Each year 2,000 of these serve as the fixed journal on which a motor's rocking plate turns by less than a degree. On one side is an aluminium post with a seat 8 mm across and 3 mm deep and an M4 thread in its floor; on the other is the plate's PTFE-lined bush, 8 mm in bore and 12 mm long, which starts 0.2 mm from the post and sits in a 10 mm bore that runs on 2.3 mm past it. The drive pushes across with up to 60 N, 25.5 mm from the seat's floor, in both directions; the journal may not tip or sink in, and the plate must stay free to turn.

The screw must clamp hard while the bush stays free, so the screw's force goes through a sleeve and not through the bush.

The sleeve is turned from 303 stainless, with end face, journal and head in one chucking. The journal is 7.98 mm, which gives the bush 0.02 mm of play. Its length is 3 + 12 + 0.4 = 15.4 mm, so the bush keeps 0.4 mm of end play however tight the screw is. The head is 9.6 mm across and 1.3 mm thick: it holds the bush on, yet fits inside the plate's 10 mm bore.

A 4.3 mm bore passes an M4 screw tightened to about 3 kN. Inside its 0.3 mm chamfer, the end face has 28 mm², which puts 106 MPa on the aluminium. The side force adds or takes away 60 × 25.5 / 35 mm³ = 44 MPa, so the joint never opens and the seat does not yield.

CAD program (build123d, mm):

```python
"""Rocker sleeve. z = 0 bears on the floor of its seat; the head leaves the bush its end play."""

from build123d import *

LEAD_IN = 0.3
HUB_PLAY = 0.2
BUSH_BORE = 8
BUSH_L = 12
SLEEVE_PLAY, SLEEVE_BORE, SLEEVE_SEAT, SLEEVE_HEAD = 0.02, 4.3, 3, (9.6, 1.3)  # f7 for the bush; it stands in a bored seat; its screw takes 2.5 N m, 3 kN
LOW = (Align.CENTER, Align.CENTER, Align.MIN)
SLEEVE_L = SLEEVE_SEAT + BUSH_L + 2 * HUB_PLAY

with BuildPart() as p:
    Cylinder((BUSH_BORE - SLEEVE_PLAY) / 2, SLEEVE_L, align=LOW)
    chamfer(p.edges().filter_by(GeomType.CIRCLE).group_by(Axis.Z)[0], LEAD_IN)
    with Locations((0, 0, SLEEVE_L)):
        Cylinder(SLEEVE_HEAD[0] / 2, SLEEVE_HEAD[1], align=LOW)
    Hole(SLEEVE_BORE / 2)

result = p.part
```
